Six grooved rollers carry a large ring that turns round a fixed steel plate. Each roller needs a fixed axle, so 9,000 a year.

Heights count from the plate's top face. The roller is 30 mm high and has to run 6 mm above the plate. It turns on two ball bearings, 15 × 35 × 11, at 6 to 17 mm and 25 to 36 mm, with a loose spacer between their inner rings. These rings are about 21 mm across outside. The bearings are tight in the roller and must slide onto the axle.

An M10 bolt with a 20 mm washer holds everything down. It passes through a slot in the plate, 10.5 mm wide, in which the roller is set against the ring.

In the worst case one roller takes 1,000 N sideways at 22.5 mm, and 610 N up or down, 36 mm from its axis. The air is damp.

The axle is a sleeve that the bolt clamps upright, so the plate needs only its slot. A foot 20 mm across and 6 mm high sets the roller's height. It covers the slot and bears on the inner ring alone.

Above it the seat is 14.98 mm across, an easy fit for the bearings, and 30.2 mm long. The bearings and spacer measure 30 mm. The washer therefore seats on the axle and leaves 0.2 mm of play, so the bolt can be fully tightened without squeezing the bearings.

The bore is 10.2 mm, which leaves a wall of only 2.4 mm. Just above the foot the side load makes 16.5 N m and the offset vertical load 22 N m. If both add up and the bolt gives no help, that is about 150 MPa. A fully tightened M10 bolt of class 8.8 also presses on the sleeve's 94.5 mm² with about 27 kN, which adds 285 MPa. Alloy steel 42CrMo4, quenched and tempered, yields at about 750 MPa and bears these 435 MPa; mild steel would not.

It is drilled, turned and parted from bar, faced on the foot, and zinc-plated.

The part in FreeCAD (millimetres):

```python
"""Roller axle. z = 0 is the top of its foot, 6 above the plate's top face."""

import FreeCAD as App
import Part
from FreeCAD import Vector

ROLLER_H = 30
ROLLER_BEARING = (15, 35, 11)
AXLE_L = ROLLER_H + 0.2
AXLE_FOOT_D = 20
AXLE_FOOT_H = 6
AXLE_BORE = 10.2


def turned(corners):
    """A section (radius, z) turned about z."""
    points = [Vector(r, 0, z) for r, z in corners]
    face = Part.Face(Part.makePolygon(points + points[:1]))
    return face.revolve(Vector(0, 0, 0), Vector(0, 0, 1), 360)


SLIP_FIT = 0.02

seat = (ROLLER_BEARING[0] - SLIP_FIT) / 2
axle = turned([(AXLE_BORE / 2, -AXLE_FOOT_H), (AXLE_FOOT_D / 2, -AXLE_FOOT_H), (AXLE_FOOT_D / 2, 0), (seat, 0), (seat, AXLE_L - 0.5), (seat - 0.5, AXLE_L), (AXLE_BORE / 2, AXLE_L)])

result = axle
Part.show(result)
```
